- Seals the lid of a robot vacuum's dust bin. Air is sucked through the bin, so any leak costs suction, and it lets dust out when the bin is carried.
- Bin rim, from the front right corner of its main part, in mm: 138 x 48 to the left and rear, plus a nose 39 long to the front, from 28 to 128 along that edge. Corner radius 4, wall 2.2 thick.
- The lid overhangs the rim by 0.7. Its underside is held 1.0 above the rim. Inside the rim a lip hangs from the lid, 2.5 in from the rim's outer edge, with a 0.6 radius at its root.
- Opened by hand every few days; dry dust, now and then a rinse.
- 100,000 needed a year.

The owner closes the lid by hand, so the seal must yield to little force and make up for a slightly warped rim. Soft foam does both; solid rubber would need much stronger latches. The foam must be closed-cell, since open cells let air through and soak up water at a rinse.

A thickness of 1.5 mm in a 1.0 mm gap is squeezed by a third, enough to follow an uneven rim. The strip is 2.5 mm wide. It starts flush with the lid's edge, covers 1.8 mm of the 2.2 mm wall, and stops 0.7 mm short of the lid's lip, clear of the radius there.

It is a single closed ring that follows the nose, so there is no joint to leak. Cut from self-adhesive sheet with a steel-rule die, it sticks to the lid and comes away with it when the bin is emptied.

The part in CadQuery (millimetres):

```python
"""Bin lid gasket. x runs to the left, y to the rear; the front right corner of the rim's main part is at (-62, 15). The upper face sticks to the lid."""

import cadquery as cq

BIN = (-62, 76, 15, 63)
BIN_NOSE = (-34, 66, -24)
LID_GASKET = 1.5
LID_BRIM = 0.7


def bin_plan(grow=0):
    (x0, x1, y0, y1), (n0, n1, nose) = BIN, BIN_NOSE
    r = max(4 + grow, 1)
    x0, x1, y0, y1 = x0 - grow, x1 + grow, y0 - grow, y1 + grow
    n0, n1, nose = n0 - grow, n1 + grow, nose - grow
    middle = (y0 + y1) / 2

    main = (
        cq.Workplane("XY", origin=(x0, y0, 0))
        .box(x1 - x0, y1 - y0, LID_GASKET, centered=False)
        .edges("|Z")
        .fillet(r)
    )
    # The nose reaches back into the main part
    front = (
        cq.Workplane("XY", origin=(n0, nose, 0))
        .box(n1 - n0, middle - nose, LID_GASKET, centered=False)
        .edges("|Z and <Y")
        .fillet(r)
    )
    # Inner corners between the nose and the main part
    corners = cq.selectors.BoxSelector(
        (n0 - 1, y0 - 1, -1), (n1 + 1, y0 + 1, LID_GASKET + 1)
    )
    return main.union(front).edges("|Z").edges(corners).fillet(4 - grow)


BIN_WALL = 2.2

result = bin_plan(LID_BRIM).cut(bin_plan(0.4 - BIN_WALL))
```
